Wash liquid rinses the plunger of a chromatography pump through two soft hoses of 2 mm bore. Design the connector that joins a hose to the titanium wash housing. Every pump has two, so 3,000 a year.

The connector stands at the bottom of a round well, 6 mm wide and 6 mm deep. No part of it may stick out of the well, since the pump head slides over that area during assembly. In the well's floor is a 3.0 mm hole, 4.1 mm deep, which continues as a 1.2 mm passage. The flow should not be throttled below that passage. There is no room for a spanner or a thread. The pressure is that of a small wash pump, but salt buffer can reach the part, and a pull on the hose must not draw it out.

With no room for a thread, I press it in. The material is titanium grade 2, like the housing: it stands up to salt, and the two expand alike. It is turned from bar, with the bore drilled from both ends.

The spigot is 3.5 mm long. Its first part, 2.97 mm in diameter, guides it into the 3.0 mm hole. Then comes a narrow ring of 3.06 mm that bites, and behind it a relief of 2.8 mm, into which the seat can close to hold the ring against a pull. A 4 mm collar stops on the well's floor and sets the depth.

The hose goes over a 1.9 mm tip and a 2.8 mm barb onto a 2.2 mm stem. All this stands 5.8 mm high, just inside the 6 mm well. The bore is 1.2 mm, the same as the passage, which leaves 0.35 mm of wall at the tip.

The part in FreeCAD (millimetres):

```python
"""Wash barb."""

import FreeCAD as App
import Part
from FreeCAD import Vector

EDGE = 0.3  # broken edge
PLAY = 0.03
WASH_WAY_D = 1.2
BARB_D = 3
BARB_SPIGOT = 3.5
BARB_L = 5.8
BARB_RELIEF_L = 1
BARB_RELIEF_D = 2.8


def half_section(outside, inside):
    """The face that a round piece is revolved from, its outlines given as (x, diameter)."""
    points = [Vector(x, d / 2, 0) for x, d in inside + outside[::-1]]
    return Part.Face(Part.makePolygon(points + points[:1]))


BARB_OUTSIDE = [
    (-BARB_SPIGOT, BARB_D - PLAY - 2 * EDGE), (-BARB_SPIGOT + EDGE, BARB_D - PLAY), (-2, BARB_D - PLAY),  # pilot
    (-1.6, BARB_D + 0.06), (-BARB_RELIEF_L, BARB_D + 0.06),  # the ring that bites
    (-BARB_RELIEF_L, BARB_RELIEF_D), (0, BARB_RELIEF_D),  # the seat closes in behind the ring
    (0, 4), (0.8, 4),  # collar
    (0.8, 2.2), (BARB_L - 2.5, 2.2), (BARB_L - 2.5, 2.8), (BARB_L - 2.2, 2.8), (BARB_L, 1.9),  # for 2 mm bore hose
]
BARB_INSIDE = [(-BARB_SPIGOT, WASH_WAY_D), (BARB_L, WASH_WAY_D)]

barb = half_section(BARB_OUTSIDE, BARB_INSIDE).revolve(Vector(0, 0, 0), Vector(1, 0, 0), 360)

result = barb
Part.show(result)
```
